A boat seat swivels on a 60.3 mm post. The seat's cast socket sits on the post, mouth down. This part is the bearing between them. Heights are from the socket's floor toward its mouth, angles from the clamp screw.

- The socket is 61 mm deep, 66 mm across at the floor and 68.2 mm at the mouth, where a recess 72.2 mm across is 2.9 mm deep. A keyway 1.7 mm deep lies at 146°; it is 5 mm wide at the mouth and narrows to 2.9 mm at the floor.
- The bearing rests on the post's flat end with 1,500 N. The end has a 1 mm chamfer, and a 39 mm neck goes on through the floor. From 7.5 to 20 mm up, the post is only 56.8 mm across.
- Tipping moment is 105 N m. Play is 0.15 mm a side.
- At −34°, opposite the keyway, a 4 mm thick latch reaches the post from 8.5 to 18.5 mm up.
- At 0°, a shoe 24 mm wide, 35 to 58 mm up, must be able to squeeze the post with 1,250 N. The shoe's pocket is open at the mouth, and it must not fall out.
- Wet, never greased. 10,000 a year.

A wet bearing without grease points to acetal, moulded as a cup. Its outside follows the socket's taper with 0.04 mm of press a side, and a rib in the keyway stops it turning. The moulded bore has draft, which would add play at one end, so it is bored parallel afterwards, to 60.68 mm, before it is pressed in. Pressing the cup in closes the bore by about 0.04 mm a side, to 60.6 mm, which gives the 0.15 mm of play. A cup bored to 60.6 mm would be left with 0.11 mm.

The 2.5 mm floor takes the weight at about 1 MPa. Against tipping, the post bears on the wall from 3.5 to 7.5 mm and from 20 to 60 mm up. These lengths have a second moment of 9,670 mm³ about their common centre, 36.9 mm up. The peak, at the low end, is 105,000 × 33.4 / (60.3 × 9,670) = 6.0 MPa, under a tenth of acetal's yield stress of about 65 MPa. The wall is 2.7 mm thick at the floor and 3.8 mm near the rim.

To let the shoe squeeze the post, two slits 40 mm long free a tongue 24 mm wide. It only has to bend 0.15 mm to touch. The rim, 72 mm across and 2.5 mm thick, carries on over the tongue and overlaps the shoe by about 2 mm, which keeps it in.

A slot about 6 mm wide lets the latch through, and a 40.6 mm hole clears the neck.

CAD program (CadQuery, mm):

```python
"""Liner."""

from math import radians, tan
import cadquery as cq

SOCKET_TOP = 95
MOUTH_R = 36
SOCKET_BORE = (33, 34.1)
FLOOR_TOP = 34
KEYWAY_W = 5
KEYWAY_DEPTH = 1.7
KNOB_ANGLE = -56
POCKET_R = 45
LATCH_SLOT = 5.1
LINER_T = 2.5
LINER_FIT = 0.04
TONGUE_L = 40
SLIT_W = 2.4
SHOE_W = 24
POST_D = 60.3
POST_R = POST_D / 2
PLAY = 0.15
ADAPTER_Z = FLOOR_TOP + LINER_T
CROWN_H = 17.5
BAYONET_R = 19.5
POST_Z = ADAPTER_Z + CROWN_H


def lean(height, angle):
    return height * tan(radians(angle))


def block(x0, x1, y0, y1, z0, z1, radius, draft):
    """A round-cornered block that has these sizes at z0 and narrows toward z1."""
    height = abs(z1 - z0)
    profile = cq.Sketch().rect(x1 - x0, y1 - y0).vertices().fillet(radius + lean(height, draft))
    plane = cq.Plane(((x0 + x1) / 2, (y0 + y1) / 2, z0), (1, 0, 0), (0, 0, z1 - z0))
    return cq.Workplane(plane).placeSketch(profile).extrude(height, taper=draft)


LINER_H, LINER_BORE = SOCKET_TOP - FLOOR_TOP, POST_R + PLAY + LINER_FIT  # pressing in closes the bore by the fit


def liner_slot():
    """For the swivel latch, whose nose overhangs the liner's floor and keeps it in when the seat is off the post."""
    return block(
        -LATCH_SLOT / 2 - 0.4, LATCH_SLOT / 2 + 0.4, -POCKET_R, 1 - POST_R, 0, POST_Z + 1 - FLOOR_TOP, 0.5, 1
    ).rotate((0, 0, 0), (0, 0, 1), -KNOB_ANGLE)


def liner_slits():
    return [
        block(POST_R - 6, MOUTH_R + 2, y, y + SLIT_W, LINER_H, LINER_H - TONGUE_L, 0.3, 0.7)
        for y in (SHOE_W / 2, -SHOE_W / 2 - SLIT_W)
    ]


def liner_body():
    """A cup, keyed and pressed into the socket, with a free tongue at +x whose rim shuts the shoe in."""
    rim, neck = LINER_H - LINER_T, BAYONET_R + 0.8
    low = SOCKET_BORE[0] + LINER_FIT
    top = SOCKET_BORE[1] + LINER_FIT - (SOCKET_BORE[1] - SOCKET_BORE[0]) * LINER_T / LINER_H
    cup = (
        cq.Workplane("XZ")
        .polyline([
            (neck, 0),
            (low, 0),
            (top, rim),
            (MOUTH_R, rim),
            (MOUTH_R, LINER_H),
            (LINER_BORE + 0.5, LINER_H),
            (LINER_BORE, LINER_H - 1),
            (LINER_BORE, LINER_T),
            (neck, LINER_T),
        ])
        .close()
        .revolve(360, (0, 0, 0), (0, 1, 0))
        .faces("<Z")
        .edges(cq.selectors.RadiusNthSelector(-1))
        .fillet(1.2)
    )
    key = block(
        PLAY - KEYWAY_W / 2, KEYWAY_W / 2 - PLAY,
        POST_R + 1, SOCKET_BORE[1] + KEYWAY_DEPTH - PLAY,
        LINER_H, 0, 0.5, 1,
    ).rotate((0, 0, 0), (0, 0, 1), -KNOB_ANGLE)
    body = cup.union(key).cut(liner_slot())
    for slit in liner_slits():
        body = body.cut(slit)
    return body


result = liner_body()
```
